Please do the dark frame round a tractor's right tail lamp. It hides the screw ends in the plate behind it and leaves the red lens showing.

Use the mounting plate's face as datum: u outward, v up. The plate is flat, and its outline lies 9 mm outside a five-sided figure with corners at (22, 130), (665, 142), (680, 255), (585, 348) and (135, 364), rounded by 14, 45, 70, 90 and 75 mm. The lens stands on the same face. Its foot has corners at (128, 158), (612, 166), (618, 312) and (150, 272), rounded by 30, 35, 45 and 55. It is 30 mm high, its sides lean in at 12°, and it must stand out beyond your part.

It faces sun, rain and pressure washing for years and won't be painted. There is no load but a careless hand. 150 a year.

Unpainted and in the sun, the part needs a plastic that keeps its colour, so I choose black ASA. ABS would chalk. Vacuum forming suits a shallow tray at 150 a year, and a router then cuts the window.

The foot follows the five-sided figure, so 9 mm of the plate stays visible all round and gives the glue a place to be wiped. The tray is 16 mm high, and the lens stands 14 mm out of it. Sides drafted at 12° and an 8 mm radius along the upper edge release it from the tool and keep the 3 mm wall from thinning at the corner.

The window is the lens's foot outline drawn in by 2 mm. At the underside of the tray's face, 13 mm up, the lens has leaned in by 13 × tan 12° = 2.8 mm, so a gap of 0.8 mm remains. The tray drops over the lens without force and is bonded along its rim.

Rain and the washer's jet get in by that gap. Behind a closed rim some 25 mm of water would stand below the window, where it would reach the lens's glue line and could freeze. So the rim's lower edge has two notches, 6 mm wide and 4 mm high, at u = 50 and u = 620. They lie near the ends of that edge, so that one of them is close to the lowest point whichever way the tractor leans. The router cuts them with a 6 mm cutter, and they must be kept free of glue.

The part in build123d (millimetres):

```python
"""Right lamp surround."""

import functools
import math
from build123d import *

X, Y, Z = Vector(1, 0, 0), Vector(0, 1, 0), Vector(0, 0, 1)
LAMP_OUTLINE = [(22, 130, 14), (665, 142, 45), (680, 255, 70), (585, 348, 90), (135, 364, 75)]
LENS_OUTLINE = [(128, 158, 30), (612, 166, 35), (618, 312, 45), (150, 272, 55)]
LAMP_WALL = 3
SURROUND_HIGH = 16
DRAINS, DRAIN = [(50, 140), (620, 140)], (6, 30, 4)  # notches in the rim's lower edge, kept free of glue: middles; width, length across the wall, height
LENS_HIGH = 30
LAMP_CENTRE = (375, 216)
LEDS, LED_PITCH, FLUTE_RADIUS, FLUTE_HIGH, FLUTE_ENDS = 8, 44, 20, 3, (205, 240)  # the lens has an upright flute over each column of LEDs


def outline(points):
    """A face through corners (x, y) or (x, y, radius)."""
    with BuildSketch() as sketch:
        Polygon(*[p[:2] for p in points], align=None)
        for x, y, radius in (p for p in points if len(p) > 2 and p[2]):
            fillet(sketch.vertices().sort_by_distance((x, y, 0))[0], radius)
    face = sketch.sketch.face()
    return face if face.normal_at().Z > 0 else -face


def grown(face, amount):
    return Face(face.outer_wire().offset_2d(amount)) if amount else face


@functools.cache
def blister(kind, depth):
    """The lamp's surround or lens as a solid with drafted sides; it runs on below its rim, as it does on the tool."""
    shape, high = {"surround": (LAMP_OUTLINE, SURROUND_HIGH), "lens": (LENS_OUTLINE, LENS_HIGH)}[kind]
    draft = math.radians(12)
    with BuildPart() as body:
        loft([Pos(0, 0, z) * grown(outline(shape), -z * math.tan(draft) - depth / math.cos(draft)) for z in (-15, high - depth)], ruled=True)
        fillet(body.edges().group_by(Axis.Z)[-1], 8 - depth)
        for k in range(LEDS if kind == "lens" else 0):
            middle = Vector(LAMP_CENTRE[0] + LED_PITCH * (k - (LEDS - 1) / 2), sum(FLUTE_ENDS) / 2, high + FLUTE_HIGH - FLUTE_RADIUS)
            with BuildSketch(Plane(middle, Y, X)):
                SlotCenterToCenter(FLUTE_ENDS[1] - FLUTE_ENDS[0], 2 * (FLUTE_RADIUS - depth))
                split(bisect_by=Plane.XZ)
            revolve(axis=Axis(middle, Y))
    return body.part


def lens_window():
    return grown(outline(LENS_OUTLINE), -2)


@functools.cache
def make_right_lamp_surround():
    with BuildPart() as surround:
        add(blister("surround", 0))
        split(bisect_by=Plane.XY)
        add(blister("surround", LAMP_WALL), mode=Mode.SUBTRACT)
        extrude(lens_window(), LENS_HIGH, dir=Z, mode=Mode.SUBTRACT)
        with Locations(*DRAINS):
            Box(DRAIN[0], DRAIN[1], 2 * DRAIN[2], mode=Mode.SUBTRACT)  # its upper half cuts the rim
    return surround.part


result = make_right_lamp_surround()
```
